Sixty a year, three to a machine: a cover that holds the fixed bearing pair of a ball screw in its block. The same one has to serve all three axes.

Seen along the screw's axis, the bearings' outer rings are 22 mm in diameter and stand 0.3 to 0.8 mm proud of the block's face. The inner rings, 12.5 mm across, turn with the 12 mm screw and must not be touched. Up to 300 N pushes the pair outward.

The narrowest block face is 44 mm wide and reaches 22 mm above the axis. On that block, motor screws sit in 6 mm counterbores 15.5 mm from the axis both ways, so new threads must avoid them. A rubber ring, 30 mm outside and 18 inside, is glued on the outer face as the nut's end stop and needs a flat seat.

The cap touches only the proud outer rings and bridges a gap to the block, so its screws bend it. That sets both its thickness and how hard it may be tightened.

Four M3 screws at 0.4 N m pull with about 0.67 kN each, 2.7 kN in all against 300 N. The weakest section is beside the 18 mm bore: 18 x 5 mm, or 75 mm³. Two screws, 10.6 mm outside the ring's mean contact, give 1,333 x 10.6 / 75 = 188 MPa. 6061-T6 yields at about 275, so the torque must be kept, with thread lock.

The bore clears the inner rings by 2.7 mm all round. The screws stand at 17 and 7 mm from the axis: their heads miss the rubber ring by 0.6 mm, and their threads pass between the motor's counterbores. The outline is 42 x 36 mm with rounded corners. It is a simple plate, milled in one clamping, and needs no left or right version.

CAD program (build123d, mm):

```python
"""Bearing cap. Bears on the outer rings alone. Its screws are tightened crosswise to 0.4 N m, with thread lock."""

from build123d import *

Z = Vector(0, 0, 1)
ON = (Align.CENTER, Align.CENTER, Align.MIN)
CUT = Mode.SUBTRACT
SIDES = (-1, 1)
CLEAR = {3: 3.4, 4: 4.5, 5: 5.5, 6: 6.6, 8: 9}
BEARING_LIP = 18
CAP_L, CAP_W, CAP_T, CAP_HOLES = 42, 36, 5, [(a * 17, b * 7) for a in SIDES for b in SIDES]


def facing(spots, way):
    return [Plane(spot, z_dir=way).location for spot in spots]


def rod(d, spots, way, length, mode=Mode.ADD):
    with Locations(*facing(spots, way)):
        Cylinder(d / 2, length, align=ON, mode=mode)


def drilled(d, spots, way, depth):
    rod(d, spots, way, depth, CUT)


with BuildPart() as cap:
    Box(CAP_L, CAP_W, CAP_T, align=ON)
    fillet(cap.edges().filter_by(Axis.Z), 4)
    drilled(BEARING_LIP, [(0, 0, CAP_T)], -Z, CAP_T)
    drilled(CLEAR[3], [(x, y, CAP_T) for x, y in CAP_HOLES], -Z, CAP_T)

result = cap.part
```
